On a door gripper, a pair of these plates joins the upright spine to the rest that carries a car door by its lower hem. Take the centre of the spine's foot as datum. The spine is a 40 × 60 mm box, 60 mm toward the door, with 4 mm corner radii; one plate lies on each 40 mm-spaced side. The rest is a flat sheet whose underside is 302 mm lower and which runs from 124 to 260 mm forward. The hem sits 230 mm forward. The door weighs 343 N and may stand on one pad only, 192.5 mm to the side; a 200 N sideways knock is shared by both plates. The plates stand in humid air, and 24 are needed a year.

The load path goes down the spine, forward, and then flat under the rest. One flat profile follows it without a joint, so I laser-cut each plate from 6 mm 304.

The upper end overlaps the spine by 98 mm for the weld. The plate is about 46 mm wide below the foot, slims to about 35 mm as it runs forward, and ends in a toe 29 mm deep that carries the rest along its full depth. Shared evenly, the door's weight gives 343 / 2 × 126 / 841 = 26 MPa at the toe's root.

Sideways the plates act as a portal frame, tied by spine and rest. Each takes 100 N over some 300 mm: 15 N m on 210 mm³ at the slim end, about 70 MPa. The forward hem and a door on one pad add twist, so both cases are to be tested. A 16 mm radius eases the inner corner before the rest.

The part in CadQuery (millimetres):

```python
"""Fork plate, drawn flat: x runs forward from the spine's centre and y runs up, with the spine's foot at y = -480."""

import cadquery as cq

thin_t = 3
fork_top, fork_t, heel_y = -382, 6, 78
rest_z = -779
rest_back = 260
toe_h = 29


def plate(thickness, *corners):
    """A flat plate through corners (x, y), or (x, y, radius) where one is rounded."""
    body = cq.Workplane("XY").polyline([c[:2] for c in corners]).close().extrude(thickness)
    for x, y, *radius in corners:
        if radius:
            corner = cq.selectors.NearestToPointSelector((x, y, thickness / 2))
            body = body.edges(corner).fillet(radius[0])
    return body


seat = rest_z - thin_t
result = plate(
    fork_t,
    (-27, fork_top, 4), (-27, -550, 500), (heel_y, seat - toe_h, 2.5), (rest_back, seat - toe_h, 4),
    (rest_back, seat), (104, seat, 16), (26, -545, 500), (8, fork_top, 4),
)
```
